This case holds a lithium pack, 94 wide, 146 high, 21 thick and 510 g, on the rear of a worn back plate. Twenty are needed a year. Take the pack's centre on the plate's rear face as datum. The plate is 2.5 thick and has a window 150 high, which starts 50 outboard of the centre and runs on past the spine, and through which the pack reaches to a metal hatch on the wearer's side. A second opening in the plate, 72 wide and 20 high, lies from 92 to 112 below the centre, its middle 11 outboard. The plate goes on to 121 below the centre. A leg's cable, 6 thick, crosses its rear face 93 below the centre, its axis 3.7 behind that face. Countersunk 3.4 holes in the plate lie at 46 either side and 81 up and down. The hatch's own two screws, M3, come through at 81 above and below the centre. A 5 mm lead leaves toward the spine, 53 above centre, its axis 0.7 behind the plate's rear face. There is room for 30 behind the plate and 56 toward the spine. Walking shakes the pack, and any gas or water must leave downward, away from the wearer.

At 20 a year a mould makes no sense, so the case is printed in PA12: an open tray 104 x 174 x 22.5 with 2 mm walls. Posts in the corners and at the middle of both ends take six brass M3 inserts, in holes 6.5 deep, for the plate and hatch screws.

Ribs 2 thick and 12 high hold the pack with 0.5 mm of play on each side. The pack stands 2.5 into the plate's window, which leaves 2 mm under the case's back for a squeezed foam pad against rattle.

The wall toward the spine rises through the window to the hatch for 148 mm, so it closes that side. It has an open notch, 6.1 wide, that grips a rubber sleeve on the lead. Four slots of 10 x 6 in the lower wall, about 210 mm² together, let gas and water out downward. But the plate's second opening starts only 5 mm below them, and without a shield hot gas can turn through it to the wearer. So a shield 100 wide, with 2 mm walls, runs down from the lower wall between the slots and the leg's cable. It stands 11 behind the plate and reaches 29 below the case, 4 past the opening's lower edge, where it turns in to the plate. Its ends meet the plate too, so the gas passes behind it and down.

The leg's cable crosses inside the shield. It is laid in before the case is screwed on, and passes each end in an open notch, 7.1 wide, that grips a rubber sleeve on it. That takes two more sleeves.

CAD program (CadQuery, mm):

```python
"""Battery case. The origin is the pack's centre on the plate's rear face; x runs toward the spine, y up, z to the rear. Values above 1000 are heights over the floor."""

import math
import cadquery as cq

CLAMP_Z = (1132, 1221)
PLATE_T = 2.5
PLATE_WINDOW = (266, 150)
CASE_W = 104
CASE_WALL = 2
BATTERY_H = 174
BATTERY_Z = 1123
BATTERY_DEEP = 22.5
RIM_PLAY = 1  # at each end of the rim that a case raises through that window
PACK = (94, 146, 21)  # ten 18650 cells, five by two, with their protection board on edge across one end
PACK_VENT, PACK_VENTS, PACK_VENT_Z = (10, 6), (-31, -12.5, 12.5, 31), 15.5  # gas and water leave the case downward, behind the back plate
GAS_SHIELD = (100, 29, 11)  # width, reach below the case, and depth: keeps that gas out of the plate's second opening
RIB_PITCH, RIB_T, RIB_H, PACK_PLAY = 40, 2, 12, 1  # ribs that the pack lies between
CASE_INSET, CASE_BOSS, INSERT_HOLE, INSERT_DEEP = 6, 4, (3.92, 5), 6.5  # M3 heat-set inserts
PACK_CABLE = 5
LEG_CABLE, CROSSING_Z = 6, 1030  # crosses under the case, inside the shield
SLEEVE_T = 0.7
SLEEVE_SQUEEZE = 0.15
PACK_LEAD_Z = 1088
PACK_PLUG_Z = CLAMP_Z[0]


def grid(across, along):
    return [(i * across / 2, j * along / 2) for i in (1, -1) for j in (1, -1)]


case_screws = lambda high, inset=CASE_INSET: grid(CASE_W - 2 * inset, high - 2 * inset)
HATCH_SCREWS = [way * (BATTERY_H / 2 - CASE_INSET) for way in (1, -1)]


def notch_at(x, y, cable, rim=0):
    """Where a cable and its sleeve pass under a case's rim; z runs along the cable."""
    way = cq.Vector(math.copysign(1, x), 0, 0) if abs(x) == CASE_W / 2 else cq.Vector(0, 1, 0)
    origin = cq.Vector(x, y, cable / 2 + SLEEVE_T - rim) - way * (CASE_WALL / 2)
    return cq.Plane(origin=origin, xDir=(0, 0, 1), normal=way)


def case_shell(side, middle, high, deep, notches):
    """Open on z = 0, toward the back plate; its inboard wall rises to the hatch. Notches: (x, y, cable) on its outline, then the rim's height if the notch is in the raised wall."""
    hatch_screws = [(0, BATTERY_Z + y - middle) for y in HATCH_SCREWS]
    hollow = deep - CASE_WALL
    corner_bosses = (
        cq.Workplane()
        .pushPoints(case_screws(high, CASE_INSET - CASE_BOSS / 2))
        .rect(3 * CASE_BOSS, 3 * CASE_BOSS)
        .extrude(hollow)
        .edges("|Z")
        .fillet(CASE_BOSS)
    )
    hatch_bosses = (
        cq.Workplane()
        .pushPoints([(x, y + math.copysign(CASE_BOSS / 4, y)) for x, y in hatch_screws])
        .rect(2 * CASE_BOSS, 2.5 * CASE_BOSS)
        .extrude(hollow)
        .edges("|Z")
        .fillet(CASE_WALL)
    )
    cavity = (
        cq.Workplane()
        .rect(CASE_W - 2 * CASE_WALL, high - 2 * CASE_WALL)
        .extrude(hollow)
        .edges("|Z")
        .fillet(4)
        .cut(corner_bosses)
        .cut(hatch_bosses)
    )
    raised_wall = cq.Workplane(
        origin=(-side * (CASE_W - CASE_WALL) / 2, BATTERY_Z - middle, -PLATE_T)
    ).box(CASE_WALL, PLATE_WINDOW[1] - 2 * RIM_PLAY, PLATE_T, centered=(True, True, False))
    inserts = (
        cq.Workplane()
        .pushPoints(case_screws(high) + hatch_screws)
        .circle(INSERT_HOLE[0] / 2)
        .extrude(INSERT_DEEP)
    )
    case = (
        cq.Workplane()
        .rect(CASE_W, high)
        .extrude(deep)
        .edges("|Z")
        .fillet(6)
        .faces(">Z")
        .edges()
        .fillet(3)
        .cut(cavity)
        .union(raised_wall)
        .cut(inserts)
    )
    for notch in notches:
        wide = notch[2] + 2 * (SLEEVE_T - SLEEVE_SQUEEZE)
        case = case.cut(
            cq.Workplane(notch_at(*notch))
            .center(-wide / 2, 0)
            .slot2D(2 * wide, wide)
            .extrude(CASE_WALL / 2, both=True)
        )
    return case


PACK_TAIL_Z = 2 * PACK_PLUG_Z - PACK_LEAD_Z
BATTERY_NOTCH = (CASE_W / 2, PACK_TAIL_Z - BATTERY_Z, PACK_CABLE, PLATE_T)

case = case_shell(-1, BATTERY_Z, BATTERY_H, BATTERY_DEEP, [BATTERY_NOTCH])

floor = cq.Workplane(origin=(0, 0, BATTERY_DEEP - CASE_WALL))
ribs_across = floor.rarray(1, RIB_PITCH, 1, 2).rect(CASE_W - 2 * CASE_WALL, RIB_T).extrude(-RIB_H)
ribs_along = floor.rarray(RIB_PITCH, 1, 2, 1).rect(RIB_T, BATTERY_H - 2 * CASE_WALL).extrude(-RIB_H)
pack_room = floor.rect(PACK[0] + PACK_PLAY, PACK[1] + PACK_PLAY).extrude(-RIB_H)
case = case.union(ribs_across.union(ribs_along).cut(pack_room))

vents = (
    cq.Workplane("XZ", origin=(0, -BATTERY_H / 2, 0))
    .pushPoints([(x, PACK_VENT_Z) for x in PACK_VENTS])
    .slot2D(*PACK_VENT)
    .extrude(-CASE_WALL)
)
case = case.cut(vents)

wide, reach, deep = GAS_SHIELD
# the shield, rooted in the lower wall
shield = cq.Workplane(origin=(0, -BATTERY_H / 2 - reach, 0)).box(
    wide, reach + CASE_WALL, deep, centered=(True, False, False)
)
# its hollow, open toward the plate
shield_hollow = cq.Workplane(origin=(0, -BATTERY_H / 2 - reach + CASE_WALL, 0)).box(
    wide - 2 * CASE_WALL, reach - CASE_WALL, deep - CASE_WALL, centered=(True, False, False)
)
case = case.union(shield).cut(shield_hollow)

notch = LEG_CABLE + 2 * (SLEEVE_T - SLEEVE_SQUEEZE)
leg_way = (  # the leg cable's way through both ends
    cq.Workplane("YZ")
    .center(CROSSING_Z - BATTERY_Z, LEG_CABLE / 2 + SLEEVE_T - notch / 2)
    .slot2D(2 * notch, notch, 90)
    .extrude(CASE_W / 2, both=True)
)
case = case.cut(leg_way)

result = case
```
